In each corner of a window cleaning robot a sprung plunger rests on the pane and drops when it passes a bare edge. Design that plunger. Z runs away from the glass along its axis, in mm.

- Guide: bore 7.3 at its narrowest, Z 3.4 to 8; its end at Z 8 is the outer stop.
- Above it: bore 9.4, with a step at Z 13.1 as the inner stop. Travel 3.6.
- Spring: 6.7 outside, 5.9 inside, from Z 9.5 to 20 with the plunger out; 0.45 to 0.9 N.
- A hole of 3 at Z 20 to 21.8 leads to a slotted light switch, whose mouth is at Z 23. The plunger may enter it by 1 at most when out, and by at least 3 on the glass.
- Free tip at Z -1.6; glass at Z 1. It must ride back over the edge by itself.
- Wet glass that must not be scratched; 200,000 a year.

It slides on glass and in a plastic guide without grease, so I choose acetal, moulded in one piece with its switch flag.

The tip drops 2.6 mm at an edge. A 45 degree cone 3 mm high is taller than that, so the edge always meets a slope and lifts the plunger. A 0.6 mm radius rounds its end.

The shank is 7 mm across. A collar of 8.9 mm, from Z 8 to 9.5, meets both stops and carries the spring. It has a 0.6 mm deep flat for the gate, so that the gate's stub can't rub in the bore.

The stem starts at 2.8 mm and tapers, clearing the 3 mm hole. It ends at Z 23.9: 0.9 mm inside the switch when out, 3.5 mm on the glass. The shank is hollowed round the stem to a wall of about 1 mm, so that it isn't a 7 mm lump. It still cools unevenly: the stem is 2.8 mm thick at its root and the solid tip about 4 mm, and both are fed through that thin wall, so they may sink or hold voids. The mould allows for acetal's shrinkage of about 2%, but with walls this uneven that figure is uncertain. The stem has 0.5 mm to spare in the switch on the glass, but only 0.1 mm when out: over the 15.9 mm from the collar's lower face to the stem's end, 0.6% less shrinkage than allowed for uses that up. So the stem's end must first be cut short in the mould, and deepened once the first mouldings have been measured.

CAD program (OpenSCAD, mm):

```openscad
// Feeler.

$fn = 96;

DRAFT = 0.6;
LEAD_IN = 0.3;
POST_BORE = 9.6;
TOWER_Z = 20;
FEELER_D = 7;
FEELER_TIP = -1.6;
FEELER_COLLAR_Z = 8;
FLAG_D = 2.8;
FLAG_TOP = 23.9;
FEELER_GATE_FLAT = 3.85;  // from the axis; keeps the gate's stub off the 9.4 mm bore
FEELER_SPRING_FITTED_LENGTH = 10.5;
FEELER_SPRING_Z = TOWER_Z - FEELER_SPRING_FITTED_LENGTH;

cone = 3;
tip_fillet = 0.6;
floor_z = FEELER_TIP + cone + 1;
eps = 0.01;

// Radius of a round boss or core, d across at its wide end, h further on.
function drafted(d, h) = d / 2 - h * tan(DRAFT);

module flatted(d, flat) {
    difference() {
        circle(d = d);
        translate([flat, -d / 2]) square(d);
    }
}

// The drafted foot, with a coned and rounded tip.
module foot() {
    r = drafted(FEELER_D, FEELER_COLLAR_Z - FEELER_TIP);
    slope = 45 - DRAFT / 2;
    arc_x = r - cone - tip_fillet * tan(slope / 2);
    steps = 16;
    rotate_extrude()
        polygon(concat(
            [[0, FEELER_TIP]],
            [for (i = [0:steps])
                let (a = slope * i / steps)
                [arc_x + tip_fillet * sin(a), FEELER_TIP + tip_fillet * (1 - cos(a))]],
            [
                [r + cone * sin(DRAFT), FEELER_TIP + cone * cos(DRAFT)],
                [FEELER_D / 2, FEELER_COLLAR_Z],
                [FEELER_D / 2, FEELER_COLLAR_Z + eps],
                [0, FEELER_COLLAR_Z + eps]
            ]
        ));
}

module collar() {
    translate([0, 0, FEELER_COLLAR_Z])
        linear_extrude(FEELER_SPRING_Z - FEELER_COLLAR_Z)
            flatted(POST_BORE - 0.7, FEELER_GATE_FLAT);
}

module spring_pocket() {
    h = FEELER_SPRING_Z - floor_z;
    translate([0, 0, floor_z])
        cylinder(h = h + eps, r1 = drafted(FEELER_D - 2, h), r2 = drafted(FEELER_D - 2, -eps));
}

// The flag stands on the pocket's floor and has a lead-in at its top.
module flag() {
    r = drafted(FLAG_D, FLAG_TOP - floor_z);
    rotate_extrude()
        polygon([
            [0, floor_z - eps],
            [FLAG_D / 2, floor_z - eps],
            [FLAG_D / 2, floor_z],
            [r + LEAD_IN * sin(DRAFT), FLAG_TOP - LEAD_IN * cos(DRAFT)],
            [r - LEAD_IN, FLAG_TOP],
            [0, FLAG_TOP]
        ]);
}

union() {
    difference() {
        union() {
            foot();
            collar();
        }
        spring_pocket();
    }
    flag();
}
```
